The gear pod at the end of each drone arm is open below. Your part closes it, keeps the motor from dropping out and carries a landing leg.

Datum: rotor axis at floor level, x outward, z up.

- The arm's rim is at z 49.5, radius 13.6 about the axis. Bosses with pilots for 1.2 mm screws end there at (0, ±11.2).
- Inboard of the pod the arm runs on, closed below by a cover of its own. That cover's end is hollowed to radius 8.2 about (-9.5, 0); stay clear of it.
- A gear wheel, 18.4 mm across, turns between z 43.8 and 45.6. The shaft ends at z 41.9.
- The motor, 8.5 mm across, stands at x -10.5 with its face at z 46.8. Its pinion reaches down to z 41.8.
- The leg's flat head meets you at z 40, from x 4.8 to 11. It has a 3.65 mm socket, 2 mm deep, at x 7.8, open below for a 1.7 x 6 mm screw, and two keys, 2.9 x 1 x 0.9 mm, at y ±4.2.

A hard landing puts 7 N up the leg. Air must pass through. 400,000 a year.

The cap is a thin dish that has to take a leg's load close under a spinning wheel. I mould it in PP with a 0.75 mm wall, so that it gives rather than cracks.

A spigot, 3.4 mm across, stands in the leg's socket and takes its screw; two pockets receive the keys and stop the leg from turning. Three ribs and a cross rib lead the load from the spigot to the outer wall. Under the wheel they end at z 42.4, 1.4 mm clear of it; beyond its rim they rise higher.

Another rib ends 0.2 mm below the motor's face, so the motor can't leave its seat.

The floor has a 7 mm hole under the shaft and two curved vents. The vents lie under the arm's bosses, so the screws go up through them to lugs 1.8 mm thick at the rim. The mould reaches the lugs the same way and needs no slides for them.

CAD program (CadQuery, mm):

```python
"""Pod cap."""

import math
import cadquery as cq

COVER_WALL = 0.75
DRAFT = 0.7
SMALL_CLEAR = 1.4
BIG_PILOT = 1.35
BIG_BOSS_D = 3.4
SEAM_Z = 49.5
POD_R = 13.6
POD_SCREWS = [(0, -11.2), (0, 11.2)]
CAP_WALL_Z, CAP_FLOOR_Z, CAP_FLOOR_R, LOBE_S, LOBE_R = 43, 40, 6.3, 9.5, 8
CAP_STEP, CAP_VENT_R, CAP_VENT_W, CAP_VENT_ARC = 0.5, 10.3, 3.2, 46
LUG_T, CAP_RIB_Y, CAP_RIB_Z = 1.8, (-5.5, 0, 5.5), 42.4  # the ribs lead the leg's load to the cap's wall, and stay 1.4 under the wheel
LEG_TOP_Z = 40
LEG_OUT = (-1, 11)
LEG_IN = (-5.2, 4.8)
LEG_SCREW_X = 7.8
LEG_SOCKET_Z = 38
LEG_KEY_Y = 4.2
MODULE = 0.3
PINION_TEETH = 10
WHEEL_TEETH = 60
MOTOR_S = MODULE * (PINION_TEETH + WHEEL_TEETH) / 2
MOTOR_FACE_Z = 46.8
WHEEL_Z = (43.8, 45.6)


def slope(degrees):
    return math.tan(math.radians(degrees))


def rect(x0, x1, y0, y1):
    return [(x0, y0), (x1, y0), (x1, y1), (x0, y1)]


def both_sides(half):
    """A closed outline from its half at +y."""
    return [(x, -y) for x, y in half] + [(x, y) for x, y in half[::-1] if y]


def inset(points, by):
    """The polygon with each side moved inward."""
    corners = [cq.Vector(x, y, 0) for x, y in points]
    sides = list(zip(corners, corners[1:] + corners[:1]))
    turn = math.copysign(1, sum(a.cross(b).z for a, b in sides))
    normals = [cq.Vector(0, 0, turn).cross(b - a).normalized() for a, b in sides]
    moved = [p + (m + n) * (by / (1 + m.dot(n))) for p, m, n in zip(corners, normals[-1:] + normals, normals)]
    return [(p.x, p.y) for p in moved]


def rib(points, root, tip, draft=DRAFT):
    """A prism along z that has this outline at its tip and grows toward its root."""
    return (
        cq.Workplane("XY", origin=(0, 0, root))
        .polyline(inset(points, -abs(tip - root) * slope(draft))).close()
        .workplane(offset=tip - root)
        .polyline(points).close()
        .loft(ruled=True)
    )


def turned(profile, x=0, y=0):
    """A solid of revolution about an upright axis, from (r, z) corners."""
    return cq.Workplane("XZ").polyline(profile).close().revolve(360, (0, 0, 0), (0, 1, 0)).translate((x, y, 0))


def bore(d, mouth, end, x=0, y=0, lead=0.2):
    """A straight hole with a lead-in at its mouth."""
    way = math.copysign(1, end - mouth)
    return turned([(0, mouth), (d / 2 + lead, mouth), (d / 2, mouth + way * lead), (d / 2, end), (0, end)], x, y)


def pilot(d, mouth, end, x=0, y=0):
    """A cored screw hole with draft and a lead-in, d across at half its depth."""
    way, taper = math.copysign(1, end - mouth), abs(end - mouth) / 2 * slope(DRAFT)
    return turned([(0, mouth), (d / 2 + taper + 0.15, mouth), (d / 2 + taper, mouth + way * 0.2), (d / 2 - taper, end), (0, end)], x, y)


def pod_r(z):
    return POD_R - abs(z - SEAM_Z) * slope(1)


def cap_rim(r, depth):
    """The corners of the cap's wall down to its dome: outside, with a step inward."""
    if depth:
        return [(r - depth, CAP_WALL_Z + depth * 1.2)]
    return [(r, CAP_WALL_Z), (r - CAP_STEP, CAP_WALL_Z), (r - CAP_STEP - 0.1, CAP_WALL_Z - CAP_STEP)]


def cap_body(depth):
    """The pod cap's outside (depth 0) or the room at that depth in it."""
    top = SEAM_Z + bool(depth)
    pod = turned([(0, top), (pod_r(SEAM_Z) + (top - SEAM_Z) * slope(1) - depth, top), *cap_rim(pod_r(CAP_WALL_Z), depth), (POD_R - 1.6 - depth * 0.6, CAP_WALL_Z - 1.3 + depth * 0.9),
                  (CAP_FLOOR_R - depth * 0.2, CAP_FLOOR_Z + depth), (0, CAP_FLOOR_Z + depth)])
    lobe = turned([(0, top), (LOBE_R - depth, top), *cap_rim(LOBE_R - 0.12, depth), (LOBE_R - 2.2 - depth * 0.4, CAP_FLOOR_Z + 0.8 + depth), (0, CAP_FLOOR_Z + 0.2 + depth)], -LOBE_S)
    seat = rib(inset(both_sides([(LEG_IN[1], 5.6), (LEG_OUT[1] - 0.6, 6.8), (LEG_OUT[1] + 0.6, 3)]), depth), CAP_WALL_Z + 0.8 + depth, LEG_TOP_Z + depth, 2)  # seat of the leg
    return pod.union(lobe).union(seat)


def polar(r, angle):
    return r * math.cos(math.radians(angle)), r * math.sin(math.radians(angle))


def cap_openings():
    height = CAP_WALL_Z + 1.2 - CAP_FLOOR_Z + 1
    plane = cq.Workplane("XY", origin=(0, 0, CAP_FLOOR_Z - 1))
    inner, outer = CAP_VENT_R - CAP_VENT_W / 2, CAP_VENT_R + CAP_VENT_W / 2
    start, end = 90 - CAP_VENT_ARC / 2, 90 + CAP_VENT_ARC / 2
    (cx, cy), (tx, ty) = polar(CAP_VENT_R, end), polar(CAP_VENT_W / 2, end + 90)
    vent = (
        plane.moveTo(*polar(outer, start))
        .threePointArc((0, outer), polar(outer, end))
        .threePointArc((cx + tx, cy + ty), polar(inner, end))
        .threePointArc((0, inner), polar(inner, start))
        .threePointArc((-cx - tx, cy + ty), polar(outer, start))
        .close()
        .extrude(height)
    )
    holes = plane.circle(3.5).extrude(height)
    slots = plane.pushPoints([(-11, -2.6), (-11, 2.6)]).slot2D(6, 2).extrude(height)
    return holes.union(slots).union(vent).union(vent.mirror("XZ"))


def key_pockets():
    """For the leg's keys."""
    return (
        cq.Workplane("XY", origin=(0, 0, LEG_TOP_Z - 1))
        .pushPoints([(LEG_SCREW_X, side * LEG_KEY_Y) for side in (-1, 1)])
        .rect(3.2, 1.2)
        .extrude(2.1)
    )


def lug_wells():
    """The way up to each screw lug, through a curved vent."""
    well, notch = ((-1.6, 9.4), (1.6, 9.4), (1.6, 12.71), (0, 12.82), (-1.6, 12.71)), rect(-1.7, 1.7, 10, POD_R)
    return [rib([(x + a, math.copysign(b, y)) for a, b in outline], CAP_FLOOR_Z - 1, top, 0.5) for x, y in POD_SCREWS for outline, top in ((well, SEAM_Z - LUG_T), (notch, CAP_WALL_Z))]


def cap_ribs():
    ribs = rib(rect(-LOBE_S - LOBE_R, -MOTOR_S - 2.6, -0.4, 0.4), CAP_FLOOR_Z, MOTOR_FACE_Z - 0.2)  # keeps the motor in its seat
    for y in CAP_RIB_Y:
        ribs = ribs.union(rib(rect(LEG_IN[1] - 0.8, POD_R, y - 0.4, y + 0.4), CAP_FLOOR_Z, CAP_RIB_Z))
        ribs = ribs.union(rib(rect(math.sqrt((MOTOR_S + 0.2) ** 2 - y ** 2), POD_R, y - 0.38, y + 0.38), CAP_RIB_Z - 0.1, WHEEL_Z[1] + 1.3))
    ribs = ribs.union(rib(rect(LEG_SCREW_X - 0.4, LEG_SCREW_X + 0.4, CAP_RIB_Y[0], CAP_RIB_Y[-1]), CAP_FLOOR_Z, CAP_RIB_Z))
    return ribs.intersect(cap_body(COVER_WALL / 2))


def make_pod_cap():
    cap = cap_body(0).cut(cap_body(COVER_WALL)).cut(cap_openings())
    for well in lug_wells():
        cap = cap.cut(well)
    for x, y in POD_SCREWS:  # lugs over the curved vents
        side = math.copysign(1, y)
        lug = (
            cq.Workplane("XY", origin=(0, 0, SEAM_Z - LUG_T))
            .polyline([(x + a, side * b) for a, b in ((-1.55, 13), (-1.55, 10.3), (-0.7, 9.5), (0.7, 9.5), (1.55, 10.3), (1.55, 13))])
            .close()
            .extrude(LUG_T)
        )
        cap = cap.union(lug)
    for x, y in POD_SCREWS:
        cap = cap.cut(bore(SMALL_CLEAR - 0.1, SEAM_Z - LUG_T, SEAM_Z, x, y, 0.05))
    cap = cap.union(cap_ribs())
    boss = turned([(0, LEG_SOCKET_Z), (BIG_BOSS_D / 2 - 0.3, LEG_SOCKET_Z), (BIG_BOSS_D / 2, LEG_SOCKET_Z + 0.3), (BIG_BOSS_D / 2 + 0.03, LEG_TOP_Z + 0.4), (BIG_BOSS_D / 2, CAP_RIB_Z), (0, CAP_RIB_Z)], LEG_SCREW_X)
    return cap.union(boss).cut(pilot(BIG_PILOT, LEG_SOCKET_Z, CAP_RIB_Z, LEG_SCREW_X)).cut(key_pockets())


result = make_pod_cap()
```
